This piece closes the outer end of the sheet housing over a drive motor on a stone engraver's bridge. The housing is 1.5 mm steel, 650 mm wide outside and 410 mm high, open below, with its two upper edges rounded to 15 mm. From the middle of the top edge of the open end, the 110 mm square motor stands 155 mm toward the front, between 138 and 318 mm down, and comes within 7 mm of the opening. The housing stands over a sheet floor, whose upturned edge, 597 mm long and centred, stands 11 mm out of the opening and reaches 39 mm above the housing's lower edge. The cap may stand out up to 20 mm. It must let the motor's heat escape. This side faces away from the wet table, so only stray drops reach it. Each bridge has one at either end: 240 a year.

With the floor's edge 11 mm outside the opening, and the motor only 7 mm inside it, the wall has to stand outward. It is a shallow tray of 1.5 mm DC01, the same sheet as the housing. It is cut by laser, folded on three sides, welded on and powder coated.

The flat face stands 15 mm out, and its inside clears the floor's edge by 2.5 mm. Its top and sides fold back at 45 degrees and land on the housing's edges. The bevel stiffens a face about 620 mm wide, and leaves no square edge for people to walk into. At the upper corners, flanges with slanted ends that reach past the face would leave a gap of 2 mm at the fold and 4 mm at the edge, and their sharp tips would stand about 4 mm outside the housing's rounded edges, at head height. So the flanges end level with the corners of the face, and a curved corner piece of the same sheet, 20 mm long and tapering from 24 mm at the housing to a point at the face, is welded into each corner and ground smooth. It follows the housing's rounded edge to within 1 mm. The bottom has no fold, since the housing is open there.

Eighteen slots of 120 x 6 mm give about 128 cm² of opening. They lie 80 to 180 mm below the top, level with the motor's upper end and above it, where warm air gathers. Their rows are centred, so one cap fits both ends of the bridge.

The part in CadQuery (millimetres):

```python
"""Housing cap. The bevelled outer wall of an end housing, with vents for the motor."""

import math
import cadquery as cq

THIN = 1.5
BEND_R = 2
HOUSING_YS = (925, 1575)
HOUSING_ZS = (1330, 1740)
HOUSING_R = 15
HOUSING_HALF = (HOUSING_YS[1] - HOUSING_YS[0]) / 2


def sin(angle):
    return math.sin(math.radians(angle))


def cos(angle):
    return math.cos(math.radians(angle))


def bevel(rise, angle):
    """The flat length of a slanted flange whose inner face drops by rise, and how far it reaches out."""
    length = (rise - BEND_R * (1 - cos(angle))) / sin(angle)
    return length, BEND_R * sin(angle) + length * cos(angle)


def flange(workplane, rise, angle):
    """Draws the section of a slanted flange and its bend: x is the height, y the distance out from the edge."""
    _, reach = bevel(rise, angle)

    def bend(radius, turn):
        return rise - BEND_R + radius * cos(turn), radius * sin(turn)

    return (
        workplane.moveTo(rise, 0)
        .lineTo(rise + THIN, 0)
        .threePointArc(bend(BEND_R + THIN, angle / 2), bend(BEND_R + THIN, angle))
        .lineTo(THIN * cos(angle), reach + THIN * sin(angle))
        .lineTo(0, reach)
        .lineTo(*bend(BEND_R, angle))
        .threePointArc(bend(BEND_R, angle / 2), (rise, 0))
        .close()
    )


rise = HOUSING_R - THIN
inset = bevel(rise, 45)[1] + 1
half, bottom = HOUSING_HALF - inset, HOUSING_ZS[0] - HOUSING_ZS[1]
rim = [(-half, bottom), (-half, -inset), (half, -inset), (half, bottom)]

face = cq.Workplane("YZ", origin=(rise, 0, 0)).polyline(rim).close().extrude(THIN)

# Slanted flanges along three edges, which end level with the corners of the face
side = flange(cq.Workplane("XY", origin=(0, half, bottom)), rise, 45).extrude(-inset - bottom)
top = flange(cq.Workplane("XZ", origin=(0, half, -inset)), rise, 45).extrude(2 * half)

# Curved corner pieces, welded in and ground smooth: each carries the upper end of a side flange round to the top one
corner = flange(cq.Workplane("XY", origin=(0, half, -inset)), rise, 45).revolve(90, (0, 0), (1, 0))

vents = (
    cq.Workplane("YZ", origin=(rise, 0, -130))
    .rarray(160, 20, 3, 6)
    .slot2D(120, 6)
    .extrude(THIN)
)

result = (
    face.union(top)
    .union(side)
    .union(side.mirror("XZ"))
    .union(corner)
    .union(corner.mirror("XZ"))
    .cut(vents)
)
```
